This is the swinging half of a clamp that grips a 500 mm high web of stretch film upright, so that a pallet wrapper can start its first turn; the clamp rises round the web from below, open by 8°. It sits on a 16 mm square shaft that closes it with 70 N m, and from the shaft's axis the fixed jaw's rubber face is 24 mm to the right, 15 wide and from 90 to 605 up, with bare steel 28 to the right below it. The web lies between 102 and 602 up and pulls with 230 N parallel to the shaft, shared by both jaws; as the wrapper's arm sets off, the pull swings up to 45° toward this jaw, until the film lies on the load's corner. 30 are needed a year.

The jaw is a long finger, 610 mm high. From 85 up its edge is set back by 4 mm for a strip of rubber, 4 thick, 15 wide and 515 long, which is glued on after plating. The rubber's face lies 24 mm from the axis and reaches from 90 to 605 up, so it covers the whole web. Opened by 8°, its upper end stands 84 mm away and the pair makes a V that gathers the film as it rises.

It is laser cut from 15 mm S235, as wide as the rubber, and zinc plated. The laser also cuts the 16.2 mm square hole, so there is no key to fit. A closing torque of 140 N m presses the hole's flanks with about 113 MPa near the corners, and S235 yields at 235.

The back tapers from 32 mm near the shaft to 14 at the tip, following the load. Closing with 140 N m presses on the jaw with 140 / 0.352 = 398 N. That makes 58 MPa where the rubber's seat begins, 85 up, and 27 mm of width remain. Half of the film's pull adds 30 MPa sideways there. The steel bears both.

A bare steel edge and 70 N m would not hold the film. They squeeze the web with 70 / 0.352 = 199 N, so even the straight pull needs a friction of 230 / (2 x 199) = 0.58 on each face, and bare steel gives about 0.2 to 0.3. Once the pull has swung by 45°, 230 x sin 45° = 163 N push this jaw open, and only 36 N of squeeze remain. Rubber alone doesn't cure that.

So the drive's designer is asked for a drive that closes with 140 N m, on the same 16 mm square. The shaft then bears 140,000 / (0.208 x 16³) = 164 MPa of shear, and is asked for in tempered steel. That leaves 140 / 0.352 - 163 = 235 N of squeeze, which needs a friction of 230 / (2 x 235) = 0.49 on each rubber face. In truth 0.37 is enough: the film turns by 45° round this jaw's rubber edge, which at that friction takes the pull between the faces down to 172 N, and 172 / (2 x 235) = 0.37. Dry rubber gives about 0.5 or more. With the 70 N m drive the clamp still fails, rubber or not, so this jaw must not go into use without the stronger one.

Below the axis the edge is bevelled by 6 mm. An opening jaw swings its heel toward the fixed one, and without the bevel only about 1.5 mm would remain.

The part in build123d (millimetres):

```python
"""Moving jaw, without the rubber that is glued to its seat. About its pivot. Open, it makes a V that gathers the web as the clamp rises."""

from build123d import *

CUT = Mode.SUBTRACT


def pair(half):
    return (-half, half)


JAW_TOP = 880
JAW_T = 15
JAW_PAD = 4  # thickness of the rubber
JAW_FOOT = 360  # the rubber's lower end
JAW_PIVOT = (-24, 270)
JAW_SQUARE = 16


def outline(plane, corners, radius=0):
    with BuildSketch(plane) as sketch:
        area = sum(a[0] * b[1] - a[1] * b[0] for a, b in zip(corners, [*corners[1:], corners[0]]))
        Polygon(*(corners if area > 0 else corners[::-1]), align=None)
        if radius:
            fillet(sketch.vertices(), radius)
    return sketch.sketch


def panel(plane, u0, u1, v0, v1, radius=0):
    return outline(plane, [(u0, v0), (u1, v0), (u1, v1), (u0, v1)], radius)


with BuildPart() as jaw:
    face, top = -JAW_PIVOT[0], JAW_TOP - JAW_PIVOT[1]
    seat, foot = face - JAW_PAD, JAW_FOOT - JAW_PIVOT[1]  # a slope leads to the seat; a square step would be too short for the corner radii
    extrude(outline(Plane.XZ, [(-face, -face), (face - 6, -face), (face, 0), (face, foot - 25), (seat, foot - 5), (seat, top), (seat - 14, top), (-8, 2 * face), (-face, face)], 5), JAW_T)
    extrude(panel(Plane.XZ, *pair(JAW_SQUARE / 2 + 0.1), *pair(JAW_SQUARE / 2 + 0.1)), JAW_T, mode=CUT)

result = jaw.part
```
